- Lower shell of a toy's hand controller. It holds cells, circuit board and infrared emitter. 100,000 a year.
- Datum: floor point under the key pad's centre; x runs toward the tail end, sizes in mm.
- Upper shell: meets it at height 14, from x -30 to 74; half width 31 at the pad, about 20 at x 37. Its three bosses for 2 mm screws, at (-10, ±23.6) and (67.2, 0), reach 0.8 below that height.
- Two AA cells (14.5 x 50.5) lie side by side along x, centred at x 35. Contact plates, 0.3 thick and 13.2 high, carry 1.1 mm plus buttons, and a conical spring for each minus end. The two single plates, at the tail end, each have a solder tab, 3 wide, that rises 5 through the bay's roof. A reversed cell must make no contact.
- Door: 1.5 thick, 55.5 x 31, centred at x 35; screw at x 3, in an ear 7.2 wide that reaches x -0.6; two hooks at the tail end. To come off, it slides 2 toward the pad.
- Board: underside at height 19.6, radius 20.5, with a 15 wide tongue to x 61.8; holes at (-3.9, ±17.2). Keys press on it, the last at x 56.5.
- Emitter: 5 mm, flange at x -30, height 14, pointing forward.
- Fall: 850 mm.

Height is short, because cells and board lie over each other. The cell bay's roof ends at 18 mm, 1.6 mm below the board. That gap takes two ribs, at x 14 and 56.5, and the second stands right under the rear key. Two screw bosses and three posts carry the round part of the board.

The shell is moulded in ABS with 1.6 mm walls, and bay, bosses and door recess come out of the same mould. The contact plates slide into slots behind ribs, which narrow and wedge them against the end wall. The ribs' lips stand about 0.5 mm ahead of the plus buttons, so a cell's nub reaches the button and a flat end does not. Cradles keep the cells in line, and plus and minus are sunk 0.3 mm into the roof.

Three screw wells, two beside the pad and one at the tail, close the shells from below. The front edge forms half of the emitter's seat.

The model, in CadQuery:

```python
"""Remote bottom."""

import math
import cadquery as cq

WALL = 1.6
SMALL_D, SMALL_HEAD = 2, 3.8
SPIGOT, SEAT = 0.8, 2.4  # a boss reaches this far past a seam; a screw's head bears this far before it
CELL_PITCH = 14.9
BAY_L, BAY_H, BAY_WALL, DOOR_T, CELL_Z = 55.1, 16.7, 1.3, 1.5, 9.1
DOOR_SCREW_X = -32
DOOR_SLIDE = 2
DOOR_HOOK_Y = 7
DOOR_BOSS_H = 3.4
CONTACT_T = 0.3
CONTACT_H = 13.2
CONTACT_RIB, CONTACT_SLOT, CONTACT_LIP, CONTACT_WEDGE = 1.8, 0.9, 2, 3.5  # the slots narrow at their ends, and wedge the plates against the wall
CRADLE_X, CRADLE_T, CRADLE_H, CRADLE_D = 12.5, 1, 5, 14.6  # two ribs keep the cells in line with their contacts
POLE_MARK_X, POLE_MARK_L, POLE_MARK_W, POLE_MARK_DEPTH = 19, 6, 1.2, 0.3
REMOTE = [(-30.5, 0), (-28, 17), (-12, 31), (10, 31), (24, 22), (37, 19.5), (48, 22), (61, 24.8), (73, 18), (74, 0)]
REMOTE_SOLE = [(-22, 0), (-20, 12), (-9, 22), (8, 23), (24, 19), (37, 17.6), (48, 18.5), (63, 20.3), (69.5, 15), (70, 0)]
REMOTE_SEAM, REMOTE_ROUND = 14, 9
KEY_COUNT = 7
THUMB_X = 56.5
END_PAD_X, END_PAD_W, END_PAD_H = 75.2, 10.5, 5.5
NUB = [(-26, 6.4), (-29.5, 5.4), (-34, 3.6)]
EMITTER_X = -30
REMOTE_BAY_X = 35
REMOTE_BOARD_Z = 19.6
REMOTE_SCREWS = [(-10, 23.6), (-10, -23.6), (67.2, 0)]  # underneath
PLAN = cq.Plane.named("XY")
REMOTE_BAY = cq.Plane.named("XY", (REMOTE_BAY_X, 0, 0))
BAY_SIDE = cq.Plane.named("XZ", (REMOTE_BAY_X, 0, 0))  # heights toward -y
BAY_END = cq.Plane.named("YZ", (REMOTE_BAY_X, 0, 0))
SEAM_DOWN = cq.Plane((0, 0, REMOTE_SEAM), (1, 0, 0), (0, 0, -1))
EMITTER_AXIS = cq.Plane((0, 0, REMOTE_SEAM), (0, 1, 0), (1, 0, 0))


def slope(degrees):
    return math.tan(math.radians(degrees))


def polar(radius, degrees):
    return radius * math.cos(math.radians(degrees)), radius * math.sin(math.radians(degrees))


def rect(x0, x1, y0, y1, *r):
    return [(x0, y0, *r), (x1, y0, *r), (x1, y1, *r), (x0, y1, *r)]


def both_sides(half):
    """An outline that is symmetric about y = 0, from its one half."""
    return [*half, *((p[0], -p[1], *p[2:]) for p in reversed(half) if p[1])]


def inset(outline, by):
    """The outline with every side moved inward."""
    points = [cq.Vector(p[0], p[1], 0) for p in outline]
    hand = math.copysign(1, sum(a.cross(b).z for a, b in zip(points, points[1:] + points[:1])))
    normals = [cq.Vector(0, 0, hand).cross(b - a).normalized() for a, b in zip(points, points[1:] + points[:1])]
    moved = [p + (m + n) * (by / max(1 + m.dot(n), 0.3)) for p, m, n in zip(points, normals[-1:] + normals, normals)]
    return [(q.x, q.y, *p[2:]) for q, p in zip(moved, outline)]


def stretches(points, outline):
    """The poles of a closed line that curves round each point. Where the outline gives a third figure, it runs straight and turns a corner of about that radius."""
    runs = []
    for p, q, a, b in zip(points, points[1:] + points[:1], outline, outline[1:] + outline[:1]):
        start = min(a[2] / math.dist(a[:2], b[:2]), 0.4) if len(a) > 2 else None
        end = 1 - min(b[2] / math.dist(a[:2], b[:2]), 0.4) if len(b) > 2 else None
        runs.append((p + (q - p) * (start or end or 0.5), p + (q - p) * (end or start or 0.5), start and end))
    poles = []
    for before, p, (start, end, straight) in zip(runs[-1:] + runs, points, runs):
        poles += [(before[1], p, start), *([(start, end)] if straight else [])]
    return poles


def loop(points, outline):
    return cq.Wire.assembleEdges([cq.Edge.makeBezier(list(poles)) if len(poles) > 2 else cq.Edge.makeLine(*poles) for poles in stretches(points, outline)])


def pad(foot, top, crown, edge, wall=0, base=-2, rounded=False, draft=1.5, at=PLAN):
    """A sculpted boss: it rises from its foot to a flat crown (an outline, or an inset).
    The last `edge` of its height is a bevel, or is rounded. With `wall` it is the room inside."""
    def ring(outline, more, z):
        return [cq.Vector(p[0], p[1], z) for p in inset(outline, more + slope(draft) * z)]

    low = ring(foot, wall, base)
    belt = ring(foot, wall, top - edge - 0.4 * wall)
    high = ring(crown if isinstance(crown, list) else inset(foot, crown), 0.3 * wall, top - wall)
    if rounded:
        knee = [b + (b - a) * (0.9 * (c.z - b.z) / (b.z - a.z)) for a, b, c in zip(low, belt, high)]
        levels = []
        for t in [k / 12 for k in range(13)]:
            points = [b * (1 - t) ** 2 + k * (2 * t * (1 - t)) + c * t ** 2 for b, k, c in zip(belt, knee, high)]
            levels.append(loop(points, foot))
        side = cq.Solid.makeLoft([loop(low, foot), loop(belt, foot)], True)
        body = side.fuse(cq.Solid.makeLoft(levels), tol=1e-4)
    else:
        body = cq.Solid.makeLoft([loop(r, foot) for r in (low, belt, high)], True)
    return cq.Workplane(obj=body.moved(cq.Location(at)))


def prism(outline, h0, h1, draft=0.7, at=REMOTE_BAY):
    """A straight-sided block that narrows from h0 to h1."""
    return (
        cq.Workplane(at)
        .workplane(offset=h0)
        .polyline(outline)
        .close()
        .workplane(offset=h1 - h0)
        .polyline(inset(outline, slope(draft) * abs(h1 - h0)))
        .close()
        .loft(ruled=True)
    )


def turned(profile, centre=(0, 0), at=PLAN):
    """A round body from its profile of (radius, height)."""
    body = cq.Workplane("XZ").polyline(profile).close().revolve(360, (0, 0, 0), (0, 1, 0)).val()
    return cq.Workplane(obj=body.moved(cq.Location(at) * cq.Location((centre[0], centre[1], 0))))


def post(centre, d, h0, h1, draft=0.7, at=PLAN):
    """A boss or core pin of diameter d at h0 that narrows toward h1."""
    r = d / 2 - slope(draft) * abs(h1 - h0)
    return turned([(0, h0), (d / 2, h0), (r, h1), (0, h1)], centre, at)


def pilot(centre, d, h0, h1, at=PLAN):
    """The cored hole of a boss for a thread-forming screw, with a lead-in."""
    way, r = math.copysign(1, h1 - h0), 0.41 * d
    return turned([(0, h0 - way), (r + 0.3, h0 - way), (r + 0.3, h0), (r, h0 + 0.4 * way), (r - slope(1.1) * abs(h1 - h0), h1), (0, h1)], centre, at)


def well(centre, d, head, at):
    """The way in for a screw that closes two shells: the well for its head, its hole, and the socket for the other shell's boss."""
    r, socket = head / 2 + 0.2, d + 0.1
    return turned([(0, -1), (socket + 0.1, -1), (socket, SPIGOT + 0.1), (d / 2 + 0.1, SPIGOT + 0.1), (d / 2 + 0.1, SEAT), (r, SEAT), (r + 0.7, SEAT + 35), (0, SEAT + 35)], centre, at)


CELL_ROWS = [CELL_PITCH / 2, -CELL_PITCH / 2]
BAY_W = 2 * CELL_PITCH
# (end of the bay, middle y, cells that it spans) for contacts that put the cells in series
CONTACTS = [(1, CELL_ROWS[0], 1), (-1, 0, 2), (1, CELL_ROWS[1], 1)]


def pole_marks():
    """Plus and minus in the bay's roof, as IEC 62115 asks."""
    a, b = POLE_MARK_L / 2, POLE_MARK_W / 2
    bars = [(end * way * POLE_MARK_X, y, u, v) for end, y in zip((1, -1), CELL_ROWS) for way, u, v in ((1, b, a), (-1, b, a), (-1, a, b))]
    return [prism(rect(x - u, x + u, y - v, y + v), BAY_H - 0.1, BAY_H + POLE_MARK_DEPTH, 10) for x, y, u, v in bars]


def bay_box():
    x, y = BAY_L / 2 + BAY_WALL + 0.35, BAY_W / 2 + BAY_WALL + 0.15
    return prism(rect(-x, x, -y, y), 0.7, BAY_H + BAY_WALL, 0.6)


def bay_room():
    """The cells' room, less their cradles and the ribs that the contacts slide in behind."""
    x, y = BAY_L / 2, BAY_W / 2
    room = prism(rect(-x, x, -y + 0.05, y - 0.05), BAY_H, 0.5, -0.6)
    wedge = [(x - CONTACT_SLOT - 0.3, BAY_H + 0.5), (x - CONTACT_T + 0.04, BAY_H + 0.5), (x - CONTACT_T + 0.02, BAY_H - CONTACT_WEDGE / 2), (x - CONTACT_SLOT - 0.3, BAY_H - CONTACT_WEDGE)]
    rib = both_sides([(x + 1, CONTACT_RIB / 2), (x - CONTACT_SLOT, CONTACT_RIB / 2), (x - CONTACT_SLOT, 2.2), (x - CONTACT_LIP, 2.2)])
    for end in (1, -1):
        cradle = prism(rect(end * CRADLE_X - CRADLE_T / 2, end * CRADLE_X + CRADLE_T / 2, -y - 1, y + 1), BAY_H + 1, BAY_H - CRADLE_H)
        for row in CELL_ROWS:
            cradle = cradle.cut(post((row, CELL_Z), CRADLE_D, -x, x, 0, BAY_END))
        room = room.cut(cradle)
        edges = {round(middle + way * span * CELL_PITCH / 2, 2) for side, middle, span in CONTACTS if side == end for way in (1, -1)}
        for edge in sorted(edges):
            room = room.cut(prism([(end * u, edge + v) for u, v in rib], BAY_H + 1, BAY_H - CONTACT_H, 0.6))
            room = room.cut(prism([(end * u, v) for u, v in wedge], -edge - 2, -edge + 2, 0, BAY_SIDE))
    return room


def door_outline(more=0, slide=0):
    x, y, ear = BAY_L / 2 + 0.2 + more, BAY_W / 2 + 0.6 + more, 3.6 + more
    return both_sides([(DOOR_SCREW_X - ear - slide, ear), (-x - slide, ear), (-x - slide, y), (x, y)])


def door_hook_slots():
    return [prism(rect(BAY_L / 2 - 3, BAY_L / 2 + BAY_WALL + 0.6, y - 2.9, y + 2.9), -0.5, DOOR_T + 1.5, 3) for y in (DOOR_HOOK_Y, -DOOR_HOOK_Y)]


def cut_bay(body):
    """Adds the bay to a floor, with the recess and boss for its door and the slots for the contacts' tabs."""
    door = door_outline(0.15, DOOR_SLIDE)
    surround = prism(inset(door, -1.2), 0.7, DOOR_T + 1.2, 0).intersect(prism(rect(-45, -BAY_L / 2, -40, 40), 0, 9, 0))
    body = body.union(bay_box()).union(surround)
    body = body.union(prism(rect(DOOR_SCREW_X - 4.4 - DOOR_SLIDE, -BAY_L / 2 - 0.5, -4.4, 4.4), 0.7, DOOR_BOSS_H + 1.2, 2))
    body = body.union(post((DOOR_SCREW_X, 0), 4.4, DOOR_T, 8, 2, REMOTE_BAY))
    tools = [bay_room(), prism(door, -1, DOOR_T, 0), *door_hook_slots()]
    tools.append(prism(rect(DOOR_SCREW_X - 3.2 - DOOR_SLIDE, DOOR_SCREW_X + 3.2, -3.2, 3.2), 1, DOOR_BOSS_H, 0))
    tools += [pilot((DOOR_SCREW_X, 0), SMALL_D, DOOR_BOSS_H, 9, REMOTE_BAY), *pole_marks()]
    tools += [prism(rect(*sorted((end * (BAY_L / 2 - 1), end * BAY_L / 2)), y - 2, y + 2), BAY_H - 1, BAY_H + 3, 0) for end, y, span in CONTACTS if span == 1]
    for tool in tools:
        body = body.cut(tool)
    return body


REMOTE_BOARD_SCREWS = [polar(17.6, way * 720 / KEY_COUNT) for way in (1, -1)]


def remote_body(wall=0):
    return pad(both_sides(REMOTE), REMOTE_SEAM, both_sides(REMOTE_SOLE), REMOTE_ROUND, wall, base=-1 - wall / 2, rounded=True, draft=2, at=SEAM_DOWN)


def remote_shell():
    """The lower half with its share of the nub, which holds the emitter by its flange."""
    body = remote_body().union(turned([(0, NUB[0][0]), *((r, x) for x, r in NUB), (0, NUB[-1][0])], at=EMITTER_AXIS))
    body = body.union(pad(rect(END_PAD_X - 5, END_PAD_X, -END_PAD_W, END_PAD_W, 0.8), END_PAD_H, 1.5, 2, base=-0.7, draft=2, at=SEAM_DOWN))
    room = remote_body(WALL)
    for p in REMOTE_SCREWS:
        room = room.cut(post(p, SMALL_HEAD + 2.7, -4, 35, -1.2, SEAM_DOWN))
    body = body.cut(room).cut(emitter_seat())
    body = body.cut(cq.Workplane(SEAM_DOWN).center(20, 0).rect(140, 80).extrude(-20))
    for p in REMOTE_SCREWS:
        body = body.cut(well(p, SMALL_D, SMALL_HEAD, SEAM_DOWN))
    return body


def emitter_seat():
    x = EMITTER_X
    return turned([(0, -36), (2.55, -36), (2.55, x - 1.05), (3, x - 1.05), (3, x + 0.05), (2.1, x + 0.05), (2.1, -25), (0, -25)], at=EMITTER_AXIS)


REMOTE_BOARD_POSTS = [(-6, 0), (-17, 7), (-17, -7)]

bottom = cut_bay(remote_shell())
for p in REMOTE_BOARD_SCREWS:
    bottom = bottom.union(post(p, 2 * SMALL_D - 0.1, REMOTE_BOARD_Z, 1, -1.2))
for p in REMOTE_BOARD_POSTS:
    bottom = bottom.union(post(p, 2.2, REMOTE_BOARD_Z, 1, -1.2))
for x in (14, THUMB_X):
    bottom = bottom.union(prism(rect(x - 0.6, x + 0.6, -6, 6), BAY_H + 0.5, REMOTE_BOARD_Z, 1, PLAN))
for p in REMOTE_BOARD_SCREWS:
    bottom = bottom.cut(pilot(p, SMALL_D, REMOTE_BOARD_Z, REMOTE_BOARD_Z - 7))

result = bottom
```
